- Top plate of the steel column that carries a palletizing arm. 200 a year.
- Datum: the arm's vertical axis.
- Below: a square tube, 200 × 200 with a 10 mm wall. The arm's cables and hose come up inside it, within 42 mm of the axis.
- Above: the arm's foot, 196 mm square. It has eight M12 screws on Ø210, 9° to each side of the diagonals, which reach 23 mm down past its underside. Two Ø8 dowels sit at (84, 84) and (−84, −84).
- Round the foot: the cabinet's 2 mm roof, with an opening 198 mm square. It is held down over a gasket by four M6 screws at (±102, ±124), and dust must not get in there.
- Load from the arm: up to 1,900 N m, tilting or turning.

The roof decides the outline. Its screws are 124 mm out, so I make the plate 280 mm square. That leaves 16 mm beyond them and a 41 mm land for the gasket.

The foot decides the thickness. Tilting loads the worst M12 with 4 × 1,900 / (8 × 0.21) = 4.5 kN, which is little, but the joint must stay clamped. A plate of 25 mm gives the screws 23 mm of thread, nearly two diameters.

I cut it by laser from S235, which welds well to the column. The heat of that weld would pull finished holes out of place, so the M12 threads and the dowel holes are drilled, tapped and reamed afterwards. The M6 holes are blind, 12 mm of full thread, so no dust passes the screws. A Ø100 bore lets cables and hose through with 8 mm to spare all round.

The part in FreeCAD (millimetres):

```python
"""Pedestal head."""

import math
import FreeCAD as App
import Part
from FreeCAD import Vector


PITCH = {3: 0.5, 4: 0.7, 5: 0.8, 6: 1, 8: 1.25, 10: 1.5, 12: 1.75, 14: 2, 16: 2, 20: 2.5}
TAP_DRILL = {3: 2.5, 4: 3.3, 5: 4.2, 6: 5, 8: 6.8, 10: 8.5, 12: 10.2, 16: 14, 20: 17.5}
FOOT = dict(dowel=8)
FOOT_BOLTS = [(105 * math.cos(math.radians(a)), 105 * math.sin(math.radians(a))) for corner in (45, 135, 225, 315) for a in (corner - 9, corner + 9)]
FOOT_DOWELS = [(k * 84, k * 84) for k in (-1, 1)]
PEDESTAL = dict(head=280, head_t=25, bore=100)
ROOF_BOLTS = [(i * 102, k * 124) for i in (-1, 1) for k in (-1, 1)]


def drill(shape, at, d, z0, z1):
    """Holes along z."""
    return shape.cut([Part.makeCylinder(d / 2, abs(z1 - z0), Vector(x, y, min(z0, z1))) for x, y in at])


def tap_blind(shape, at, m, face, depth):
    """Blind threads from a face, upward if depth is positive; the tap drill runs on for three pitches."""
    shape = drill(shape, at, m, face, face + depth)
    return drill(shape, at, TAP_DRILL[m], face, face + depth + math.copysign(3 * PITCH[m], depth))


def make_pedestal_head():
    side, t = PEDESTAL["head"], PEDESTAL["head_t"]
    head = Part.makeBox(side, side, t, Vector(-side / 2, -side / 2, 0))
    head = head.makeFillet(15, [e for e in head.Edges if e.BoundBox.ZLength > t / 2])
    head = drill(head, FOOT_BOLTS, 12, 0, t)
    head = drill(head, FOOT_DOWELS, FOOT["dowel"], 0, t)
    head = drill(head, [(0, 0)], PEDESTAL["bore"], 0, t)
    head = tap_blind(head, ROOF_BOLTS, 6, t, -12)
    return head


result = make_pedestal_head()
Part.show(result)
```
